- Middle leg of a three-phase transformer core. Its flux divides left and right into the yokes above and below.
- At other moments in the cycle, flux passes along a yoke from one outer leg to the other, across this leg's end.
- Each yoke is 60 mm high and 76 mm deep; the window between them is 180 mm high.
- Each yoke has a V notch in the middle of its inner edge, with sides at 45°. The notch is 26 mm deep in one pair of sheets and 34 mm in the next.
- The coil on this leg gives 1.64 V a turn at 60 Hz. Peak flux density is 1.5 T at most.
- The coil's sleeve, 62 × 84 mm inside, slides over the leg and is wedged at front and back with 4 mm strips.
- 500 a year, one for each transformer.

Both ends are points, because the flux has to turn both ways. Each point has two 45° faces and is 30 mm high, half the yoke's height. At the notch the yoke keeps about 30 mm of its own steel and the point supplies the rest, so flux crossing from one outer leg to the other still has about 60 mm.

A sheet is 60 mm wide and 240 mm from tip to tip. Pairs are laid 4 mm high and 4 mm low in turn, to match the two notch depths, and are drawn as eight packets of 9.5 mm. Neighbouring sheets then bridge each joint. The blank is the same at both ends, so one cut size fills the stack.

Grain-oriented steel is sheared from coated 0.3 mm strip with its grain along the leg, then stacked, clamped and varnished. At 95% iron, 60 × 76 mm carries 1.64 / (4.44 × 60 × 0.00433) = 1.42 T. The same section leaves the sleeve 1 mm at each side and the wedges their 4 mm.

CAD program (build123d, mm):

```python
"""Centre core leg."""

from build123d import *

LEG_W = 60
STACK = 76
WINDOW_H = 180
LAP, PACKETS = 8, 8  # the mitres overlap; they change sides every second sheet and are drawn as eight packets


def laminated(sheet):
    """Packets of sheets, pushed to one end and the other in turn; `sheet` gives the corners for a shift."""
    with BuildPart() as stack:
        for k in range(PACKETS):
            with BuildSketch(Plane.XZ.offset(STACK * (k / PACKETS - 0.5))):
                Polygon(*sheet((-1) ** k * LAP / 2), align=None)
            extrude(amount=STACK / PACKETS)
    return stack.part


side, end = LEG_W / 2, WINDOW_H / 2

result = laminated(lambda s: [(0, s - end - side), (side, s - end), (side, s + end), (0, s + end + side), (-side, s + end), (-side, s - end)])
```
